- Tells an inductive sensor that a placement head's lift carriage is at the top of its stroke.
- Datum: the carriage's upper end face at the top of the stroke, and the height of the sensor's sensing face.
- The sensor, 7.4 mm wide and 23 mm long, begins 5.5 mm beyond the carriage. Its fixing screw's head begins 16.7 mm beyond.
- The carriage can overrun by 1.5 mm.
- Wanted gap over the sensing face: about 1 mm.
- Fixing: two M2.5 threads in the carriage's end face, in line with the sensor, 8.5 and 14 mm above the sensing face.
- A moving spring passes 18.5 mm above that face.
- 800 a year; strokes repeat up to four times a second.

An inductive sensor responds best to steel, so the flag is 1.5 mm S355, laser cut with one bend.

The leg lies flat on the carriage's end and takes both screws; two of them keep the blade from swinging. It ends 17.2 mm above the sensing face, 1.3 mm under the spring. The blade then runs out 12 mm, parallel to the sensor and 1 mm above it. At the top of the stroke it covers the first 6.5 mm of the sensor, and 6.5 mm lower it has left it altogether, which gives a clear switching edge.

A longer blade would gain nothing and approach the sensor's screw: at full overrun 3.2 mm is left. The width of 7 mm nearly matches the sensor, so small sideways errors don't shift the switching point much.

CAD program (CadQuery, mm):

```python
"""Sensor flag.

The heights among the constants count from the head's back, with the sensing face at 22.
The part is drawn upside down: z = 0 is the blade's face toward the sensor, 1 mm from the sensing face.
"""

import cadquery as cq

CLEAR_M25 = 2.9
PAD_Z = 14
SHEET_T = 1.5
SENSOR_X = -15
SENSOR_SIZE = (7.4, 23, 8)
FLAG_W, FLAG_L, FLAG_Z = 7, 12, PAD_Z + SENSOR_SIZE[2] + 1
FLAG_HOLES = [(SENSOR_X, z) for z in (30.5, 36)]

root, end = -2 * SHEET_T, FLAG_Z - FLAG_HOLES[-1][1] - 3.2

# Blade, quarter bend with an inside radius of SHEET_T, and leg: y = 0 is the face that lies on the carriage.
flag = (
    cq.Workplane("YZ")
    .moveTo(-FLAG_L, 0)
    .lineTo(root, 0)
    .tangentArcPoint((0, root), relative=False)
    .lineTo(0, end)
    .lineTo(-SHEET_T, end)
    .lineTo(-SHEET_T, root)
    .tangentArcPoint((root, -SHEET_T), relative=False)
    .lineTo(-FLAG_L, -SHEET_T)
    .close()
    .extrude(FLAG_W / 2, both=True)
)
flag = flag.faces("<Y").edges("|Z").fillet(1)
flag = flag.faces("<Z").edges("|Y").fillet(1)

holes = (
    cq.Workplane("XZ")
    .pushPoints([(0, FLAG_Z - z) for _, z in FLAG_HOLES])
    .circle(CLEAR_M25 / 2)
    .extrude(SHEET_T)
)

result = flag.cut(holes)
```
